- One side of a hook-stick lever that draws a fuse plug home, latches it and pushes it out. A mirrored arm joins it at the canister's mid-plane.
- Datum: pivot axis; x forward, z up, lever closed.
- Pivot: 8 mm bush. The arm runs against a face 58.5 mm from mid-plane, under a spring washer.
- Plug roller: 14 mm across, 58.1 to 63.1 mm from mid-plane, at (67, 0) when home. It moves along x, and rubber lets it go 1 mm past home. Catch it 11 mm out; push it back 11 mm on opening.
- Stop pin: 10 mm across, at (−19.6, 17). Stop the lever 70° up, and 2° below closed when the plug is out.
- Lock: 8 mm, at (75, 14.5).
- The plug's handle fills the mid-plane to x = 133.
- Stick: 18 mm thick, 250 N at most. Reach: x = 288 at most.
- Loads: seating 950 N over both arms; latched pull 1,112 N per roller.
- Flooded vaults, −30 to +65 °C; 1,500 yearly.

The stick's 250 N must become 950 N at the plug, so the arm is a long lever with a cam. The hook's inner edge is nearly straight and upright, so it moves the roller less per degree as the plug nears home. About 1.5 mm from home that is 19 mm per radian. With the eye 188 mm out, the stick needs 950 × 19 / 188 = 96 N before friction; I estimate 185 N with the cam dry.

A lobe behind the hook pushes the roller out as the lever rises. The straight back edge meets the stop pin at both ends of the swing.

The arm is 4 mm 304 sheet, laser cut. Above the roller 16.9 mm of metal remains, and the latched pull gives 1,112 / 68 + 1,112 × 15.6 / 190 = 108 MPa, against a yield near 205 MPa. The section through the lock hole is to be tested.

Past the hook it bends 50 degrees inwards, then straight again at mid-plane beyond the plug's handle, where it is welded to its twin. The eye's 22 mm hole clears the stick. The lock hole is 9 mm.

CAD program (OpenSCAD, mm):

```openscad
// Near arm.

$fn = 96;

body_r = 51;
squeeze = 0.2;
rod_x = 538;
roller_r = 7;
roller_play = 0.1;
thick = 3;
band_r = body_r - squeeze;
pivot_x = 471;
cheek_y = band_r + thick;
pivot_collar_t = 1.7;
bush_r = 4;
arm_t = 4;
cheek_face_y = cheek_y + thick;
arm_y = cheek_face_y + pivot_collar_t;
reach = rod_x - pivot_x;
// the cams' stroke, where the hook catches, the crest, and the rubber's give
draw_in = 11;
hook_reach = 14;
detent = 0.7;
overtravel = 1;
back_edge = 16;
back_slope = 15;
lock_at = [75, 14.5];
lock_r = 4;
knee_x = 95;
knee_angle = 50;
arm_top = 22;
arm_bottom = -32;
leg_length = (arm_y - 3 * arm_t * (1 - cos(knee_angle))) / sin(knee_angle);
nose_x = knee_x + 3 * arm_t * sin(knee_angle) + leg_length * cos(knee_angle);
lever_eye_x = 188;
lever_eye_r = 18;
lever_eye_hole = 22;
lever_neck = 20;
eps = 0.01;  // overlap of the panels with the bends

function polar(radius, angle) = [radius * cos(angle), radius * sin(angle)];

// The arc that rounds corner p between its neighbours a and b.
function corner_arc(a, p, b, radius) =
    let (
        u = (a - p) / norm(a - p),
        v = (b - p) / norm(b - p),
        half = acos(u * v) / 2,
        centre = p + (u + v) / norm(u + v) * radius / sin(half),
        first = p + u * radius / tan(half) - centre,
        start = atan2(first[1], first[0]),
        sweep = sign(cross(v, u)) * (180 - 2 * half),
        steps = max(2, ceil($fn * abs(sweep) / 360))
    )
    [for (i = [0:steps]) centre + polar(radius, start + sweep * i / steps)];

// A polygon through [u, v], or [u, v, radius] where the corner is round.
module outline(points) {
    n = len(points);
    flat = [for (p = points) [p[0], p[1]]];
    polygon([
        for (i = [0:n - 1])
            for (q = len(points[i]) == 3
                     ? corner_arc(flat[(i + n - 1) % n], flat[i], flat[(i + 1) % n], points[i][2])
                     : [flat[i]])
                q
    ]);
}

module arm_side() {
    back = [for (x = [-44, 36]) [x, (back_edge + x * sin(back_slope)) / cos(back_slope)]];
    seat = roller_r + 0.15;
    hook = reach + roller_r + roller_play;
    lobe = reach - roller_r + draw_in;
    difference() {
        outline([
            [-53, -27, 7], [-15, -32, 30], [16, -54, 30],
            concat(polar(lobe + 4, -43), 12),
            [hook - 2 * seat - overtravel, 0],
            [hook, 0],
            concat(polar(hook - detent, -4.5), 20),
            concat(polar(hook + hook_reach, -33), 2),
            [knee_x + eps, arm_bottom], [knee_x + eps, arm_top],
            concat(back[1], 30), concat(back[0], 12)
        ]);
        hull()
            for (x = [0, overtravel])
                translate([hook - seat - x, 0]) circle(seat);
        translate(lock_at) circle(lock_r + 0.5);
        circle(bush_r + 0.1);
    }
}

module arm_leg() {
    outline([[-eps, arm_bottom], [leg_length + eps, arm_bottom], [leg_length + eps, 0], [-eps, arm_top]]);
}

module arm_eye() {
    middle = arm_bottom / 2;
    centre = lever_eye_x - nose_x;
    difference() {
        union() {
            outline([
                [-eps, arm_bottom], [10, arm_bottom, 5],
                [20, middle - lever_neck / 2, 5], [centre, middle - lever_neck / 2],
                [centre, middle + lever_neck / 2], [20, middle + lever_neck / 2, 5],
                [10, 0, 5], [-eps, 0]
            ]);
            translate([centre, middle]) circle(lever_eye_r);
        }
        translate([centre, middle]) circle(lever_eye_hole / 2);
    }
}

module panel() {
    rotate([90, 0, 0]) linear_extrude(arm_t) children();
}

module bend(top) {
    rotate_extrude(angle = knee_angle)
        translate([arm_t, arm_bottom]) square([arm_t, top - arm_bottom]);
}

module near_arm() {
    translate([0, -arm_y, 0]) panel() arm_side();

    translate([knee_x, arm_t - arm_y, 0]) {
        rotate([0, 0, -90]) bend(arm_top);
        rotate([0, 0, knee_angle]) translate([0, -arm_t, 0]) panel() arm_leg();
    }

    translate([nose_x, -2 * arm_t, 0]) rotate([0, 0, 90]) bend(0);
    translate([nose_x, 0, 0]) panel() arm_eye();
}

near_arm();
```
